Six small blades stand out of a mower's spinning plastic disc and cut the grass. They wear and are replaced, 18,000 a year for new mowers alone. Radii are from the disc's axis.

- Pocket in the disc: 1 mm deep, 18.2 mm wide with straight sides, from radius 76.5 out to the disc's rim at 113.
- An M4 screw at radius 88 and a 3 mm peg at radius 105 go through the blade; a cover lies flat on top.
- The blades' tips sweep a circle 250 mm across.
- 2,800 rpm. The disc may run either way round.
- Wet grass, sand, the odd stone.

Because the disc can turn either way, both long edges are sharpened, and one blade gives two cutting lives. At this number it is blanked from 1 mm stainless 420, which hardens to about 50 HRC and resists wet grass.

The blade is 48 mm long and 18 mm wide and fills the pocket's depth, so the cover clamps it flat. Edges are ground at 25° only outside the rim, over the last 12 mm. Within the pocket the flanks stay square and bear on its sides, with 0.1 mm of play each.

The holes are 4.5 mm for the screw and 3.1 mm for the peg. The pocket's sides fix the angle, to about 0.3° each way; screw and peg alone would leave it 1°. A blade of some 6 g at a radius of 0.1 m pulls outward with 0.006 × 0.1 × 293² = 52 N, little for a screw and a peg. The tip is hollowed by about 1.5 mm between its corners.

The model, in CadQuery:

```python
"""Blade. On z = 0, about the cutter's axis; it is ground only outside the disc, and bears on its pocket with square flanks."""

import math
import cadquery as cq

CLEAR_D = {2.2: 2.6, 2.5: 2.9, 2.9: 3.3, 3: 3.4, 3.5: 4, 4: 4.5, 4.2: 4.7, 5: 5.5, 6: 6.6}
CUT_R = 125
DISC_RIM = 113
BLADE = (48, 18, 1)
BLADE_SCREW_R = 88
PEG_R, PEG_D, TIP_HOLLOW = 105, 3, 2  # a peg through each blade, and the hollow in its tip

BLADE_TIP = math.sqrt(CUT_R ** 2 - (BLADE[1] / 2) ** 2)
BLADE_ROOT = BLADE_TIP - BLADE[0]
BLADE_ANGLE, BLADE_HOLES = 25, [(BLADE_SCREW_R, CLEAR_D[4]), (PEG_R, PEG_D + 0.1)]
BLADE_PLAN = [(BLADE_ROOT, -BLADE[1] / 2), (BLADE_TIP, -BLADE[1] / 2), (BLADE_TIP, 2 - BLADE[1] / 2), (BLADE_TIP - TIP_HOLLOW, 0), (BLADE_TIP, BLADE[1] / 2 - 2),
    (BLADE_TIP, BLADE[1] / 2), (BLADE_ROOT, BLADE[1] / 2)]

half, t = BLADE[1] / 2, BLADE[2]
run = t / math.tan(math.radians(BLADE_ANGLE))

blade = (
    cq.Workplane("XY")
    .polyline(BLADE_PLAN).close()
    .extrude(t)
    .edges("|Z").edges(cq.selectors.NearestToPointSelector((BLADE_TIP - TIP_HOLLOW, 0, t / 2)))
    .fillet(12)
)
for r, d in BLADE_HOLES:
    blade = blade.cut(cq.Workplane("XY").center(r, 0).circle(d / 2).extrude(t))

for side in (1, -1):
    blade = blade.cut(
        cq.Workplane("YZ", origin=(DISC_RIM, 0, 0))
        .polyline([(side * half, 0), (side * half, t), (side * (half - run), t)]).close()
        .extrude(CUT_R - DISC_RIM)
    )

result = blade
```
